- A steered wheel's tyre pokes up through a turntable into the open bore of a slewing ring. Dirt from the tyre must not get through that bore into the electrics above.
- Datum: steering axis, and the turntable's top face as z = 0.
- Tyre: 160 mm diameter, 50 mm wide, axle along x at z = -70, so it stands 10 mm above the face. It turns at up to 190 rpm.
- The turntable's window round it is 56 mm wide and 122 mm long, with corners of 6 mm radius.
- The ring's bore is 130 mm; it is 20 mm high and does not turn with the guard.
- M4 threads in the turntable at (-46, ±20).
- A 9 mm cable rises through a 14 mm grommet hole at (57, 0).
- No load but dust and small stones. 240 a year.

The guard turns with the wheel, so it can follow the tyre closely. A flat disc of 128 mm fills the bore with 1 mm to spare all round. From it rises a shell shaped like a slice of a drum, 166 mm inside diameter on the tyre's own axis: 3 mm clear of the tread, and 3 mm clear at each side. Its top reaches z = 15, below the ring's upper face.

The disc alone does not keep all dirt out. The corners of a window 122 mm long reach 65.2 mm from the steering axis, 1.2 mm past the disc's rim, and leave four slits about 8 mm long that open into the bore. A disc wide enough to cover them would rub under the ring. So the turntable's designer is asked to make the window 110 mm long in its top 5 mm, and to leave it 122 mm long below. The disc then laps the corners by 4 mm, and the tyre still clears the step by 5 mm.

A disc, a curved roof and two end walls in one thin piece would need a mould or several bent parts. Printed in nylon powder it needs neither, and 240 a year is a fair number for that. PA12 is tough enough at 2 mm for dirt and small stones.

A 22 mm wide notch, open to the rim, lets the guard go on after the cable is in place. If it were only as wide as the grommet's 14 mm hole, the disc would land on the grommet's upper lip and not lie flat. It starts at x = 46, and so clears a lip of up to 20 mm. A lip of over 16 mm also reaches under the ring, which does not turn with it and is only 2 mm above the turntable, so the turntable's designer is also asked to have it trimmed on that side to x = 64, in line with the disc's rim. Two 4.5 mm holes match the turntable's threads.

The part in build123d (millimetres):

```python
"""Wheel guard. Shuts the slewing ring's bore over the tyre."""

from collections import namedtuple
from functools import cache
from types import SimpleNamespace as Sizes
from build123d import *

WHEEL_D = 160
WHEEL_W = 50
TABLE_Z = 135
TABLE_T = 15
MOTOR_WAY_X = 57
WHEEL_GUARD = Sizes(d=128, t=2, gap=3, screws=[(-46, -20), (-46, 20)], notch=22)  # the notch clears a grommet's lip of up to 20
PITCH = {3: 0.5, 4: 0.7, 5: 0.8, 6: 1, 8: 1.25, 10: 1.5, 12: 1, 20: 1.5, 22: 1}
CLEAR = {3: 3.4, 4: 4.5, 5: 5.5, 6: 6.6, 8: 9, 10: 11}
COUNTERBORE = {3: 6.5, 4: 8, 5: 10, 6: 11, 8: 14, 10: 18}
SUNK_HEAD = 2.24  # ISO 10642, in diameters
DOWN = (0, 0, -1)
Bore = namedtuple("Bore", "at along d depth blind tap sink counter ream pitch", defaults=(False, 0, 0, None, False, 0))


def plain(points, z, along, d, depth, **more):
    return [Bore((x, y, z), along, d, depth, **more) for x, y in points]


def clear(points, z, along, m, depth, sunk=False, counter=0):
    return plain(points, z, along, CLEAR[m], depth, sink=SUNK_HEAD * m + 0.04 if sunk else 0, counter=(COUNTERBORE[m], counter) if counter else None)


def outline(points, plane=Plane.XY):
    """A face through corner points; a third number rounds that corner."""
    with BuildSketch(plane, mode=Mode.PRIVATE) as sketch:
        with BuildLine():
            Polyline(*(p[:2] for p in points), close=True)
        make_face()
        for x, y, r in (p for p in points if len(p) > 2 and p[2]):
            fillet(sketch.vertices().sort_by_distance((x, y, 0))[0], r)
    return sketch.sketch


def section(points):
    """Half the section of a round piece, as (radius, z)."""
    return outline(points, Plane.XZ)


@cache
def drill_shape(d, depth, blind, tap, sink, counter):
    r, lead = d / 2, 1
    if counter:
        mouth = [(counter[0] / 2, -lead), (counter[0] / 2, counter[1]), (r, counter[1])]
    else:
        mouth = [(sink / 2, -lead), (sink / 2, 0), (r, sink / 2 - r)] if sink else [(r, -lead)]
    if not blind:
        end = [(r, depth + 0.01), (0, depth + 0.01)]
    else:
        core, more = ((d - PITCH[tap]) / 2, 3 * PITCH[tap]) if tap else (r, 0)
        end = [(r, depth), *([(core, depth), (core, depth + more)] if more else []), (0, depth + more + 0.6 * core)]
    return Solid.revolve(section([(0, -lead), *mouth, *end]).face(), 360, Axis.Z)


def drill(bores):
    add([drill_shape(*b[2:8]).moved(Plane(b.at, z_dir=b.along).location) for b in bores], mode=Mode.SUBTRACT)


def rod(d, z0, z1, plane=Plane.XY):
    return Solid.make_cylinder(d / 2, z1 - z0, plane.offset(z0))


def block(x0, x1, y0, y1, z0, z1):
    return Solid.make_box(x1 - x0, y1 - y0, z1 - z0, Plane((x0, y0, z0)))


TYRE_WINDOW = (WHEEL_W + 6, 122, 6)  # to be 110 long in the turntable's top 5, so that the disc laps its corners

g, axle = WHEEL_GUARD, Plane((0, 0, WHEEL_D / 2 - TABLE_Z - TABLE_T), z_dir=(1, 0, 0))
d, half = WHEEL_D + 2 * g.gap, TYRE_WINDOW[0] / 2
with BuildPart() as guard:
    add(rod(d + 2 * g.t, -half - g.t, half + g.t, axle))
    split(bisect_by=Plane.XY, keep=Keep.TOP)
    add(rod(g.d, 0, g.t))
    add([rod(d, -half, half, axle), block(MOTOR_WAY_X - g.notch / 2, g.d, -g.notch / 2, g.notch / 2, 0, g.t)], mode=Mode.SUBTRACT)
    drill(clear(g.screws, g.t, DOWN, 4, g.t))

result = guard.part
```
